Design the bearing lug that joins a glass lifter's turning plate to the pin on which the pane tilts. There is one on each side, 800 a year in all, and one shape should serve both.

From the pin's axis, the steel plate's rear face lies 56 mm forward, and its lower edge is 29 mm above the axis. The lug has to be fixed above that edge. Behind the axis, a swinging web passes at 17 mm. Along the pin, from the lifter's middle, the space between 40 and 95 mm is yours; hoses cross further in. The pin is 13.95 mm and runs in a dry flanged bush, 16 mm outside, entering 11 mm from the outer end.

Upright, each lug carries 1.7 kN downward. With the pane turned on its side, one lug may take 3.4 kN along the pin. It gets wet.

The plate begins higher than the pin, so the lug has to climb as it comes forward. At 40° over 56 mm its centreline is 73 mm long and meets the plate 47 mm above the pin. The mitred foot then covers 31 to 63 mm, just clear of the plate's lower edge.

That shape is a piece of 50 × 25 mm flat bar with one mitre cut. S355 welds straight to the plate. The piece is the same from both ends of its bore, so it fits either side.

The nose is milled to a 12.5 mm radius about the pin, which clears the web at 17 mm and leaves 4.5 mm around the 16 mm bush seat. The seat runs right through, so both lugs can be reamed in line after welding.

The 50 mm width is for the sideways case: 3.4 kN × 56 mm = 190 N m on a foot 33 × 50 mm gives 14 MPa in bending. Chamfers of 0.5 mm lead the bush in.

The model, in FreeCAD:

```python
"""Tilt lug, drawn lying along x. The pin's axis is z, counted from one end of the bore; the mitred foot is at +x.
In the lifter x climbs forward at 40 degrees, and the +y side is the underside."""

import math

import FreeCAD as App
import Part
from FreeCAD import Vector

BAR_D = 50
BAR_Y = -135
BAR_BACK = BAR_Y + BAR_D / 2
PIVOT_T = 15
HUB_GAP = 6
INDEX_T = 12
PIVOT_BACK = BAR_BACK + PIVOT_T
INDEX_FRONT = PIVOT_BACK + HUB_GAP
INDEX_BACK = INDEX_FRONT + INDEX_T
TILT_Y = -21
TILT_BUSH_D = 16
LUG_W = 50
LUG_T = 25
LUG_ANGLE = 40
LUG_L = (TILT_Y - INDEX_BACK) / math.cos(math.radians(LUG_ANGLE))


def rims(part, *places):
    """The circular edges at each (diameter, z)."""
    circles = [e for e in part.Edges if isinstance(e.Curve, Part.Circle)]
    return [e for d, z in places for e in circles
            if abs(2 * e.Curve.Radius - d) < 0.01 and abs(e.Curve.Center.z - z) < 0.01]


mitre = LUG_T / 2 * math.tan(math.radians(LUG_ANGLE))
sides = Part.makePolygon([
    Vector(0, -LUG_T / 2, 0),
    Vector(LUG_L + mitre, -LUG_T / 2, 0),
    Vector(LUG_L - mitre, LUG_T / 2, 0),
    Vector(0, LUG_T / 2, 0),
])
nose = Part.Arc(Vector(0, LUG_T / 2, 0), Vector(-LUG_T / 2, 0, 0), Vector(0, -LUG_T / 2, 0)).toShape()
lug = Part.Face(Part.Wire(sides.Edges + [nose])).extrude(Vector(0, 0, LUG_W))
lug = lug.cut(Part.makeCylinder(TILT_BUSH_D / 2, LUG_W))
lug = lug.makeChamfer(0.5, rims(lug, (TILT_BUSH_D, 0), (TILT_BUSH_D, LUG_W)))

result = lug
Part.show(result)
```
